The top of a small outrunner motor's turning bell ties magnets, shaft and propeller together, and 80,000 are needed a year. With heights from the motor's foot, it sits on a shaft flange at 7.0 mm, round a 2.02 mm shaft seat that ends at 8.64 mm; it holds a steel ring of 15.5 mm outside and 14.2 mm inside diameter, whose top is at 7.0 mm, and must space twelve magnets, each 24° wide, between radii of 6.2 and 7.08 mm with their tops at 6.0 mm. The propeller stands at 9.0 mm on two M2 screws 5 mm apart that reach down to 7.0 mm, pulls up with 1.2 N and takes 8.2 mN m at up to 40,000 rpm, while the winding below, which reaches 6.45 mm, needs air.

Everything on this piece must run true, so the cone, the spigot and the reamed 2.0 mm bore are turned from aluminium bar in one chucking. The bore is pressed on the shaft down to the flange. Only the pull loads that fit, since the torque goes from ring to cap to screws. At a modest 10 MPa and a friction of 0.1, its 9 mm² hold about 9 N.

A spigot of 14.16 mm centres the steel ring and leaves a film for glue. Its lower 0.8 mm is milled into a comb, whose teeth fill the gaps between the magnets and set their spacing without a jig.

The hub is 2.0 mm thick, all of it thread for the propeller's screws. Six curved vents, 2 mm wide, let air down to the winding, with spokes of 1.1 mm between them. The wall between the bore and each thread is only 0.5 mm, which the 5 mm screw spacing dictates. The cap is anodised black.

The part in CadQuery (millimetres):

```python
"""Bell cap."""

import math
import cadquery as cq

M2 = 2.0
TUBE_TOP = 6.3
BELL_D, RING_BORE, RING_Z, RING_H = 15.5, 14.2, 2.9, 4.1
MAGNETS = 12
MAGNET_ARC = 24
GLUE = 0.02
SPIGOT_H, COMB_H, RIM_H, CAP_RECESS_D, CAP_HUB_D, BELL_TOP = 1.0, 0.8, 0.6, 12.6, 8.2, 9.0  # the spigot ends in a comb that spaces the magnets
RING_TOP = RING_Z + RING_H
VENTS, VENT_R, VENT_W, VENT_ARC = 6, 5.25, 2.0, 26
WASHER_T = 0.2
FLANGE_H = 0.5
CAP_BORE = 2
CAP_LEAD_IN = 0.15
FLANGE_Z = TUBE_TOP + WASHER_T
CAP_FLOOR = FLANGE_Z + FLANGE_H
PROP_PITCH_D = 5


def polar(r, degrees):
    return r * math.cos(math.radians(degrees)), r * math.sin(math.radians(degrees))


def turned(profile):
    """A solid of (radius, height) points in the XZ plane, revolved about Z."""
    return cq.Workplane("XZ").polyline(profile).close().revolve(360, (0, 0, 0), (0, 1, 0))


spigot, bore, foot = RING_BORE / 2 - GLUE, CAP_BORE / 2, RING_TOP - SPIGOT_H - COMB_H
cap = turned([(bore, CAP_FLOOR + CAP_LEAD_IN), (bore + CAP_LEAD_IN, CAP_FLOOR), (CAP_RECESS_D / 2, CAP_FLOOR), (CAP_RECESS_D / 2, foot),
              (spigot, foot), (spigot, RING_TOP), (BELL_D / 2, RING_TOP), (BELL_D / 2, RING_TOP + RIM_H), (CAP_HUB_D / 2, BELL_TOP), (bore, BELL_TOP)])

# a pocket for each magnet's end
pocket = (
    cq.Workplane("XY", origin=(0, 0, foot))
    .polyline([polar(CAP_HUB_D / 2, -MAGNET_ARC / 2), polar(BELL_D, -MAGNET_ARC / 2),
               polar(BELL_D, MAGNET_ARC / 2), polar(CAP_HUB_D / 2, MAGNET_ARC / 2)])
    .close()
    .extrude(COMB_H)
    .val()
)
cap = cap.cut(
    cq.Workplane("XY")
    .polarArray(-GLUE / math.sin(math.radians(MAGNET_ARC / 2)), 0, 360, MAGNETS)
    .eachpoint(lambda loc: pocket.moved(loc), True)
)

vent_in, vent_out = VENT_R - VENT_W / 2, VENT_R + VENT_W / 2
vent = (
    cq.Workplane("XY", origin=(0, 0, CAP_FLOOR))
    .moveTo(*polar(vent_out, -VENT_ARC / 2))
    .threePointArc((vent_out, 0), polar(vent_out, VENT_ARC / 2))
    .tangentArcPoint(polar(vent_in, VENT_ARC / 2), relative=False)
    .threePointArc((vent_in, 0), polar(vent_in, -VENT_ARC / 2))
    .tangentArcPoint(polar(vent_out, -VENT_ARC / 2), relative=False)
    .close()
    .extrude(BELL_TOP)
    .val()
)
cap = cap.cut(
    cq.Workplane("XY")
    .polarArray(0, 180 / VENTS, 360, VENTS)
    .eachpoint(lambda loc: vent.moved(loc), True)
)

cap = cap.cut(cq.Workplane("XY").polarArray(PROP_PITCH_D / 2, 0, 360, 2).circle(M2 / 2).extrude(BELL_TOP))

result = cap
```
